A camera head over a treatment bed has a round lamp housing on each side. This is the housing's body. Distances run inward from its outer end; heights are from its axis.

- It enters a hood through a 124.8 mm round hole. The hood's side slopes, and lies about 190 mm in at the top and 132 mm in at the bottom. Other parts start at 200 mm.
- An LED board, 100 x 50 mm, shines straight down, centred 104 mm in. Its light must come out.
- Two decorative light strips glow at 36° above the horizontal, front and rear, centred 123.5 mm in.
- Opal panes will be glued in from inside, and a cap made to fit the outer end and glued into it.
- Two M4 screws with 7 mm heads go in from front and rear, 14 mm from the end and 13 mm above the axis. Their heads seat 53 mm from the axis.
- It slides over a channel 76 mm wide.
- 240 a year; painted look, wiped daily.

A round body open at both ends is a piece of tube. I saw it from 124 x 2 mm 6063 tube and mill the openings, turning the tube to bring each one up. It leaves 0.4 mm all round in the hood's hole. 124 mm lies between the usual stock sizes, 120 and 125 mm, so the tube is extruded to order: that takes a plain round die, and at 240 a year no other tool.

The length is 199.5 mm. That reaches about 9 mm behind the hood's edge at the top, where the hood is narrowest, and stops just short of the parts inside.

The lower window is 96 x 66 mm, nearly as long as the LED board and wider than it. But it runs to 152 mm in, and the hood's side lies 132 mm in at the bottom: the window's inner 20 mm open into the hood, where most light from LEDs on the board's inner 22 mm would be lost. So I ask the board's designer to set all LEDs on its outer 75 mm, which end 129 mm in, 3 mm outside the hood. The window suits that as it is: its inner end lies out of sight in the hood. The two strip windows are 135 x 46 mm. All have rounded corners, 8 and 10 mm, that a cutter leaves anyway. Between the openings at least 69 mm of wall remains round the tube.

The screw holes are 7.6 mm, so the heads pass through and clamp the cap's lugs inside, not the thin wall.

CAD program (build123d, mm):

```python
"""Lamp barrel. x runs outward from the middle of the camera head, so the outer end lies at x = 277; z is the height above the barrel's axis."""

import math
from build123d import *

DOWN = (Align.CENTER, Align.CENTER, Align.MAX)
PX = (1, 0, 0)
NZ = (0, 0, -1)


def polar(r, *angles):
    return [(r * math.cos(math.radians(a)), r * math.sin(math.radians(a))) for a in angles]


def facing(point, way, x=None):
    """A place at point whose z points along way."""
    return Location(Plane(origin=point, x_dir=x, z_dir=way))


SHELL_SCREW_Z = 13
BARREL_SCREW_X = 263
BARREL_D = 124
BARREL_WALL = 2
BARREL_FROM = 77.5
BARREL_TO = 277
BARREL_WELL = 7.6
BAND, BAND_X, BAND_ANGLE, BAND_DEPTH = (135, 46, 10), 153.5, 36, 53
WINDOW, WINDOW_X, WINDOW_Z = (96, 66, 8), 173, -48


def holes(places, d, depth):
    with Locations(*places):
        Cylinder(d / 2, depth, align=DOWN, mode=Mode.SUBTRACT)


BANDS_AT = [facing((BAND_X, s * y, z), (0, s * y, z), PX) for y, z in polar(BAND_DEPTH, BAND_ANGLE) for s in (-1, 1)]
WINDOW_AT = facing((WINDOW_X, 0, WINDOW_Z), NZ, PX)
BARREL_PANES = [(band, BAND) for band in BANDS_AT] + [(WINDOW_AT, WINDOW)]


def shell_screws(xs, y):
    return [facing((x, s * y, SHELL_SCREW_Z), (0, s, 0)) for x in xs for s in (-1, 1)]


with BuildPart() as barrel:
    with BuildSketch(Plane.YZ.offset(BARREL_FROM)):
        Circle(BARREL_D / 2)
        Circle(BARREL_D / 2 - BARREL_WALL, mode=Mode.SUBTRACT)
    extrude(amount=BARREL_TO - BARREL_FROM)
    for place, size in BARREL_PANES:
        with BuildSketch(Plane(place)):
            RectangleRounded(*size)
        extrude(amount=BARREL_D / 4, mode=Mode.SUBTRACT)
    holes(shell_screws([BARREL_SCREW_X], BARREL_D / 2), BARREL_WELL, 6)  # the screws pass through these

result = barrel.part
```
